- Job: half of the closed wall of a pedestal under a heavy robot arm. A twin, turned half a turn about the centre, completes it.
- Datum: pedestal centre, top of the foot plate at z = 0.
- Below: a flat steel foot plate with a central hole of 1,000 mm.
- Above: a steel top plate, its underside at z = 1,464. It is eight-sided, with corners at (±775, ±295) and (±310, ±695). The wall stays inside that outline.
- Outside: floor anchors at (±810, ±130), (±690, ±385), (±500, ±560) and (±290, ±680). Keep 50 mm free round each axis for nut and wrench.
- Load on the whole wall: 120 kN m of tilting in any direction, 61 kN m of twist and 65 kN of weight. Tilt counts, because the arm reaches 4 m.
- Indoors, with cement dust and hosing.
- 300 a year.

The wall has to be wide for stiffness, yet leave the anchors free. I follow the plates with a twelve-sided ring, 1,500 x 1,340 mm outside. The nearest anchor axis is 60 mm away, and at least 18 mm of top plate stays outside the wall for a fillet weld.

It is S235 plate, laser-cut and bent six times by 27 to 33° on an inside radius of 16. Each half ends in the middle of a sloping flat, so the two upright seams are plain butt joints away from the bends, and both halves are the same piece.

At 10 mm, tilting gives 120 kN m / 15,100 cm³ = 8 MPa, so strength is no issue. Stiffness is what the thickness buys: the top leans by under 0.0001 rad, about 0.3 mm at 4 m. There are no holes in the wall, so water has no way in there.

The model, in FreeCAD:

```python
"""Pedestal shell."""

import math
import FreeCAD as App
import Part
from FreeCAD import Vector

PEDESTAL_SHELL_H = 1464
SHELL_CORNERS, SHELL_T, SHELL_BEND = [(745, 170), (570, 440), (180, 665)], 10, 16


def quartered(points):
    """Points of the first quadrant, mirrored all round, anticlockwise."""
    half = points + [(-x, y) for x, y in points[::-1]]
    return half + [(-x, -y) for x, y in half]


SEAM_X, SEAM_Y = ((a + b) / 2 for a, b in zip(*SHELL_CORNERS[1:]))


def bent_line(corners, r, inset):
    """Edges, start and end of a line with left-hand bends of centreline radius r, moved left by inset."""
    ways = [(b - a).normalize() for a, b in zip(corners, corners[1:])]
    lefts = [Vector(-way.y, way.x, 0) for way in ways]
    first = start = corners[0] + lefts[0] * inset
    edges = []
    for k, corner in enumerate(corners[1:-1]):
        reach = r * math.tan(ways[k].getAngle(ways[k + 1]) / 2)
        centre = corner - ways[k] * reach + lefts[k] * r
        middle = (lefts[k] + lefts[k + 1]).normalize()
        a, m, b = (centre - v * (r - inset) for v in (lefts[k], middle, lefts[k + 1]))
        edges += [Part.LineSegment(start, a).toShape(), Part.Arc(a, m, b).toShape()]
        start = b
    last = corners[-1] + lefts[-1] * inset
    edges.append(Part.LineSegment(start, last).toShape())
    return edges, first, last


def make_strip(points, t, r, width):
    corners = [Vector(x, y, 0) for x, y in points]
    outer, outer_start, outer_end = bent_line(corners, r + t / 2, -t / 2)
    inner, inner_start, inner_end = bent_line(corners, r + t / 2, t / 2)
    far_end = Part.LineSegment(outer_end, inner_end).toShape()
    near_end = Part.LineSegment(inner_start, outer_start).toShape()
    profile = Part.Wire([*outer, far_end, *inner[::-1], near_end])
    return Part.Face(profile).extrude(Vector(0, 0, width))


result = make_strip([(SEAM_X, -SEAM_Y), *(quartered(SHELL_CORNERS)[k] for k in range(-2, 4)), (-SEAM_X, SEAM_Y)],
                    SHELL_T, SHELL_BEND, PEDESTAL_SHELL_H)
Part.show(result)
```
